Datum: the tip, with the axis upright.

- Core of a finger top: it is twisted by hand, stands on its tip and knocks balls outward.
- Floor under the tip: smooth varnished wood, hollow to a 540 mm radius. The top should wander on it.
- Balls: 10 mm across, centres 5 mm up. They must be hit outward, not lifted.
- Flywheel disc: 10 mm bore, 14 mm thick, fixed for good with its lower face 17.5 mm up and square to the axis. It is fitted from the grip end. The lower edge of its bore has a 0.5 mm chamfer.
- Speed: about 2,000 rpm at the start.
- Load: 50 N sideways at the end of the grip, with the disc held.
- Used by children from five and by adults, so no sharp edges.
- 20,000 a year.

Hitting balls takes corners, and square stock already has them. I saw 14 mm square beech to length, turn it from both ends and leave the four faces as the striker. The grain runs along the axis, which the stem needs.

The tip has a 7 mm radius, so it rolls about, and runs into a 45° cone. The corners are rounded to 1 mm and reach full width 6.6 mm up, just above the balls' centres, so they push outward and slightly down.

At 17.5 mm a square shoulder sets the disc's height. The seat above is 9.9 mm across, which leaves 0.1 mm for glue, and has a 0.5 mm lead-in chamfer.

The stem is 35.5 mm long and tapers from 7.5 to 5.5 mm. Under 50 N its root sees 50 x 35.5 / 41.4 mm³ = 43 MPa, under half of beech's bending strength, but the step there is sharp and needs a load test. Tumbling and varnish finish it.

The model, in FreeCAD:

```python
"""Spindle. Blunt tip at the origin, square striker, seat for the disc, tapered stem."""

import math

import FreeCAD as App
import Part
from FreeCAD import Vector

STRIKER_SQUARE = 14  # its corners hit the balls
STRIKER_EDGE_R = 1
STRIKER_LENGTH = 17.5
TIP_R = 7
TIP_ANGLE = 90
BORE_D = 10  # the disc is glued on a seat above the striker
GLUE_PLAY = 0.1
SEAT_CHAMFER = 0.5  # leads the disc on
STEM_ROOT_D = 7.5
STEM_END_D = 5.5
STEM_LENGTH = 35.5
STEM_END_R = 0.5
DISC_THICKNESS = 14
SEAT_D = BORE_D - GLUE_PLAY
SEAT_TOP = STRIKER_LENGTH + DISC_THICKNESS
TOP_LENGTH = SEAT_TOP + STEM_LENGTH


def nose_point(angle):
    """Point on the tip's arc, at an angle in degrees from its lowest point."""
    a = math.radians(angle)
    return Vector(TIP_R * math.sin(a), 0, TIP_R * (1 - math.cos(a)))


nose_angle = 90 - TIP_ANGLE / 2
a = math.radians(nose_angle)
nose_end = nose_point(nose_angle)
cone_end = nose_end + Vector(math.cos(a), 0, math.sin(a)) * STRIKER_SQUARE

nose = Part.Arc(Vector(0, 0, 0), nose_point(nose_angle / 2), nose_end).toShape()
outline = Part.makePolygon([
    nose_end,
    cone_end,
    Vector(cone_end.x, 0, STRIKER_LENGTH),
    Vector(SEAT_D / 2, 0, STRIKER_LENGTH),
    Vector(SEAT_D / 2, 0, SEAT_TOP - SEAT_CHAMFER),
    Vector(SEAT_D / 2 - SEAT_CHAMFER, 0, SEAT_TOP),
    Vector(STEM_ROOT_D / 2, 0, SEAT_TOP),
    Vector(STEM_END_D / 2, 0, TOP_LENGTH),
    Vector(0, 0, TOP_LENGTH),
    Vector(0, 0, 0),
])
profile = Part.Face(Part.Wire([nose] + outline.Edges))
spindle = profile.revolve(Vector(0, 0, 0), Vector(0, 0, 1), 360)
stem_end = max(spindle.Faces, key=lambda f: f.CenterOfMass.z)
spindle = spindle.makeFillet(STEM_END_R, stem_end.Edges)

# the striker keeps the four faces of the square stock
stock = Part.makeBox(
    STRIKER_SQUARE,
    STRIKER_SQUARE,
    TOP_LENGTH,
    Vector(-STRIKER_SQUARE / 2, -STRIKER_SQUARE / 2, 0),
)
upright_edges = [e for e in stock.Edges if e.BoundBox.ZLength > TOP_LENGTH / 2]
stock = stock.makeFillet(STRIKER_EDGE_R, upright_edges)

result = spindle.common(stock)
Part.show(result)
```
